This is the belly skin of a flying wing's centre section, bonded to ribs and an upper skin; 200 a year, rain, −30 to +40 °C.

Datum: payload axis; x forward, y left, z up, in mm. Width: y ±260. Front edge: x 195 in the middle, 172 at the sides, z −21. Rear edge: x −362, z 7.5. 

Chiefly, it must clear:
- payload plate 176 × 120 at the origin; 4 mm pivots at (±93, ±40), each with a 4 mm plunger and a 3 mm stop beside it
- parachute door, x −280 to −118, y ±150, hinged at its rear edge
- modem plate 54 × 88 at (−172, 205)
- 3 mm fins, y ±257.8, x −335 to −213 at the skin, fitted from the sides
- 1.9 mm launch hooks, y ±69, x 136 to 161 below the skin
- 12 mm pin heads at (28, ±245)
- arming socket's recess, 14 × 35, at (143, 212)
- air outlet 9 × 32 at (134, 0)
- nose duct 40 wide, ahead of x 178
- 6 mm pitot tube, on the left only, drooped 8° and passing just under the front edge at (173, 245), z −26
- 5 mm antenna sockets at (−255, ±244)
- 1.5 mm levelling lines of the parachute, at (−190, ±152), beside the door
- 2 mm hex key for the parachute release's front screws, at (−116.8, −15) and (−116.8, 32.5)

This is a large, shallow, double-curved skin with many openings, so I form it from 0.75 mm polycarbonate sheet, trim it on the router and paint it. The shape has no undercut and leaves the form freely. At 200 a year one form serves, and nearly every opening is a router path that can be changed without touching it.

The modem plate gets a 0.3 mm seam all round, and so does the door, except at its hinge and where the slots for the levelling lines and the holes for the hex key break into its edge. The payload plate gets 0.6 mm, because it is taken out in the field. The fin slots run out through the side edges, so the fins slide in from the side. The hook slots are 3.6 mm wide for the 1.9 mm hooks, and the pin heads have 13 mm holes, which leave 0.5 mm all round.

The front rim is bevelled, which leaves a vee for the glue fillet against the upper skin. Rain that gets in leaves through six 3.6 mm drains at the low points of the bays.

The part in build123d (millimetres):

```python
"""Lower shell."""

import math
from functools import cache
from build123d import *

UP, DOWN = 1, -1
HIGH = (Align.CENTER, Align.CENTER, Align.MAX)
CUT = Mode.SUBTRACT
ROOT, TIP = 260, 1600
TAIL_X, TAIL_Z = -362, 7.5
CENTRE_ROWS = (-ROOT, 172, -21, 46, 20, 0), (0, 195, -21, 61, 23.5, 0), (ROOT, 172, -21, 46, 20, 0)
PANEL_ROWS = (ROOT, 172, -21, 46, 20, 0), (700, 24, -15.5, 28.5, 13, 4.5), (1150, -127, -10.5, 15.5, 7, 4.2), (TIP, -278, -5.5, 7, 3.2, 0.8)
WEIGHTS = {UP: (2.35, 3.0, 2.2, 2.8, 1.5, 1.0), DOWN: (4.8, 0.5, 4.8, 0.3, 2.8, 1.3)}
SKIN = 0.75
PLATE = 2
BOND = 0.05  # bond line
INSIDE = SKIN + BOND
RIM, RIM_SHARE = 1, 0.12  # the skins' front rims are bevelled to leave a vee for the glue fillet
SEAM, ROOT_GAP, ROUTER_R = 0.3, 0.2, 1.6


def spaced(first, last, count):
    return [first + (last - first) * k / (count - 1) for k in range(count)]


def grown(span, more):
    return span[0] - more, span[1] + more


@cache
def station(rows, y):
    """Leading edge x and z, back, belly and reflex at y, on the smooth curve through the rows."""
    shares = [math.prod((y - other[0]) / (row[0] - other[0]) for other in rows if other is not row) for row in rows]
    return [sum(share * row[k] for share, row in zip(shares, rows)) for k in range(1, 6)]


def foil(rows, y, t, side, depth=0.0):
    """x and z of the aerofoil at the chord fraction t squared, depth under its face."""
    nose_x, nose_z, back, belly, reflex = station(rows, y)
    weights, size = WEIGHTS[side], back if side == UP else belly

    def point(t):
        s, n = t * t, len(weights) - 1
        form = t * (1 - s) * sum(w * math.comb(n, k) * s**k * (1 - s) ** (n - k) for k, w in enumerate(weights))
        return nose_x + (TAIL_X - nose_x) * s, nose_z + (TAIL_Z - nose_z) * s - 6.75 * reflex * s * s * (1 - s) + side * (size * form + INSIDE * s)

    (x, z), (x0, z0), (x1, z1) = point(t), point(t - 1e-4), point(t + 1e-4)
    run = math.hypot(x1 - x0, z1 - z0)
    return x - side * depth * (z1 - z0) / run, z + side * depth * (x1 - x0) / run


def crossing(passed, low=0.0, high=1.1):
    """The place between low and high from which passed() is true."""
    for _ in range(24):
        middle = (low + high) / 2
        low, high = (low, middle) if passed(middle) else (middle, high)
    return high


def height(x, y, side, depth=0.0):
    """z of the back or belly at x, y, depth under the face."""
    rows, y = CENTRE_ROWS if abs(y) <= ROOT else PANEL_ROWS, abs(y)
    return foil(rows, y, crossing(lambda t: foil(rows, y, t, side, depth)[0] < x), side, depth)[1]


def frame(origin, z_dir, x_dir=(1, 0, 0)):
    z = Vector(z_dir).normalized()
    return Plane(origin, x_dir=Vector(x_dir) - z * Vector(x_dir).dot(z), z_dir=z).location


def on_skin(x, y, side):
    """A place on the outer face, with z pointing out of it."""
    slope_x = height(x + 0.5, y, side) - height(x - 0.5, y, side)
    slope_y = height(x, y + 0.5, side) - height(x, y - 0.5, side)
    return frame((x, y, height(x, y, side)), (-side * slope_x, -side * slope_y, side))


FLIP = Rot(180, 0, 0)
SHELL_HALF = ROOT - ROOT_GAP
FIN_Y = 257.8
LONGERON_Y = 67
SPAR_TUBE = (-134, 7)
SPAR_TUBE_D = 22
TONGUE_AT = (28, -20)
SHEAR_PIN_Y = 245
SHEAR_PIN_HEAD = (12, 7.5)
PITOT_DROOP = 8
PITOT_D = 6
PITOT_L = 250
PITOT = Pos(345, 245, -50) * Rot(0, 90 + PITOT_DROOP, 0)
HOOK_T = 1.9
HOOK_SLOT = (128, 163)
HOOK_Y = LONGERON_Y + (PLATE + HOOK_T) / 2
DRAINS = [(121, 40), (99, 130), (-118, 200)]  # at the low points of the bays
FIN_SLOT = (-338, -209)
LEDGE = 4
ARMING_AT = (143, 212)
ARMING_RECESS = (35, 14)
MODEM_BAY = on_skin(-172, 205, DOWN)
MODEM_PLATE_SIZE = (54, 88)
COAX_SOCKET = on_skin(-255, 244, DOWN)
COAX_SOCKET_D = 5
DUCT_HALF = 20
NOSE_NOTCH_X = 178
OUTLET_X = (129.5, 138.5)
OUTLET_HALF = 16
PAYLOAD_HALF, BUTTON_AT = (88, 60), (93, 40)
BUTTONS = [on_skin(a * BUTTON_AT[0], b * BUTTON_AT[1], DOWN) * Rot(0, 0, 90 + 90 * a) for a in (-1, 1) for b in (-1, 1)]
PAYLOAD_SEAM = 0.6
BUTTON_DETENT = Pos(-7, 0, 0)
BUTTON_STOP = Pos(-5.5, 5.5, 0)
BUTTON_STOP_D = 3
BUSH_D = 4
DOOR_X = (-280, -118)
DOOR_HALF = 150
KNUCKLE_R = 2.8
LUG_Y = (42, 50)
LINE_SLOT = (-190, DOOR_HALF)  # where the levelling lines enter the bay
RELEASE = Pos(SPAR_TUBE[0], 0, SPAR_TUBE[1] - SPAR_TUBE_D / 2 - 0.2)  # upper face of the parachute release's base, which hangs under the wing's spar tube
BASE_T = 4
SADDLE_YS = (-15, 32.5)
SADDLE_LEG_X = 17.2
SADDLE_BOLTS = [Pos(x, y, -BASE_T) * FLIP for x in (-SADDLE_LEG_X, SADDLE_LEG_X) for y in SADDLE_YS]
KEY_WAYS = [RELEASE * bolt for bolt in SADDLE_BOLTS[2:]]  # a hex key reaches the front screws through the door's frame
FOIL_STEPS = [(k / 24) ** 1.2 for k in range(25)]
CENTRE_SPAN = spaced(-SHELL_HALF, SHELL_HALF, 9)


def foil_curve(rows, y, side, depth=0.0, bevelled=False):
    """One face of the aerofoil, from the nose or from the top of its bevel to the tail."""
    _, nose_z, back, belly, _ = station(rows, y)
    size = RIM_SHARE * (back if side == UP else belly)
    rim = RIM * math.tanh(size / RIM)
    start = crossing(lambda t: side * (foil(rows, y, t, side, depth)[1] - nose_z) > rim, 0, 0.3) if bevelled else 0
    points = [foil(rows, y, start + (1 - start) * t, side, depth) for t in FOIL_STEPS]
    return Edge.make_spline([Vector(x, y, z) for x, z in points], parameters=FOIL_STEPS)


def band(first, second):
    """The face between two curves that run the same way."""
    ends = [Edge.make_line(first @ t, second @ t) for t in (1, 0) if (first @ t - second @ t).length > 1e-6]
    return Face(Wire([first, ends[0], second, *ends[1:]]))


def skin_sections(rows, span, side, bevelled=True):
    return [band(foil_curve(rows, y, side), foil_curve(rows, y, side, SKIN, bevelled)) for y in span]


def oblong(xs, ys, radius=0.0, more=0.0):
    """A rectangle between two x and two y, larger by more all round."""
    (x0, x1), (y0, y1) = grown(xs, more), grown(ys, more)
    with BuildSketch() as sketch:
        with Locations(((x0 + x1) / 2, (y0 + y1) / 2)):
            RectangleRounded(x1 - x0, y1 - y0, radius + more) if radius else Rectangle(x1 - x0, y1 - y0)
    return sketch.sketch


def centred(centre, size, radius=0.0, more=0.0):
    return oblong(*(grown((at, at), length / 2) for at, length in zip(centre, size)), radius, more)


def plan_of(places):
    return [(place.position.X, place.position.Y) for place in places]


def discs(centres, diameter):
    with BuildSketch() as sketch:
        with Locations(*centres):
            Circle(diameter / 2)
    return sketch.sketch


def through(*sketches, mode=CUT):
    """Cuts plan outlines through the piece in hand, or keeps what lies inside them."""
    for sketch in sketches:
        extrude(sketch, 120, both=True, mode=mode)


def bore(places, diameter, depth, above=0.0, mode=CUT):
    """Holes, or bosses, down the z of each place."""
    with Locations(*[place * Pos(0, 0, above) for place in places]):
        Cylinder(diameter / 2, depth + above, align=HIGH, mode=mode)


def mirrored(sketch):
    return sketch.mirror(Plane.XZ)


def nose_notch():
    return oblong((NOSE_NOTCH_X, 205), (-DUCT_HALF, DUCT_HALF), ROUTER_R + 1.6, SEAM)


def payload_outline(more=0.0):
    return oblong((-PAYLOAD_HALF[0], PAYLOAD_HALF[0]), (-PAYLOAD_HALF[1], PAYLOAD_HALF[1]), 8, more)


def door_outline(more=0.0):
    return oblong(DOOR_X, (-DOOR_HALF, DOOR_HALF), 8, more)


def door_hinge_slot():
    return oblong(grown((DOOR_X[0], DOOR_X[0]), KNUCKLE_R + 0.4), (-LUG_Y[1] - 4, LUG_Y[1] + 4), KNUCKLE_R + 0.38)


def line_slot():
    return oblong(grown((LINE_SLOT[0],) * 2, 1.8), grown((LINE_SLOT[1],) * 2, LEDGE + 0.2), ROUTER_R)


def outlet_outline(more=0.0):
    return oblong(OUTLET_X, (-OUTLET_HALF, OUTLET_HALF), 2, more)


def lower_shell_openings():
    slots = [oblong(HOOK_SLOT, (HOOK_Y - 1.8, HOOK_Y + 1.8), ROUTER_R), oblong(FIN_SLOT, (FIN_Y - 1.7, ROOT + 4), ROUTER_R)]
    slots += [discs(DRAINS, 3.6), discs([(TONGUE_AT[0], SHEAR_PIN_Y)], SHEAR_PIN_HEAD[0] + 1), line_slot()]
    slots.append(discs(plan_of([COAX_SOCKET]), COAX_SOCKET_D + 0.4))
    buttons = discs(plan_of([*BUTTONS, *(place * BUTTON_DETENT for place in BUTTONS)]), BUSH_D + 0.4)
    stops = discs(plan_of([place * BUTTON_STOP for place in BUTTONS]), BUTTON_STOP_D + 0.8)
    singles = [discs(plan_of(KEY_WAYS), 3.6), outlet_outline(), centred(ARMING_AT, ARMING_RECESS[::-1], 2)]
    covers = [centred(*plan_of([MODEM_BAY]), MODEM_PLATE_SIZE, 4, SEAM), payload_outline(PAYLOAD_SEAM), door_outline(SEAM)]
    return [buttons, stops, *slots, *map(mirrored, slots), *singles, door_hinge_slot(), *covers, nose_notch()]


with BuildPart() as part:
    loft(skin_sections(CENTRE_ROWS, CENTRE_SPAN, DOWN))
    through(*lower_shell_openings())
    bore([PITOT], PITOT_D + 0.2, PITOT_L)

result = part.part
```
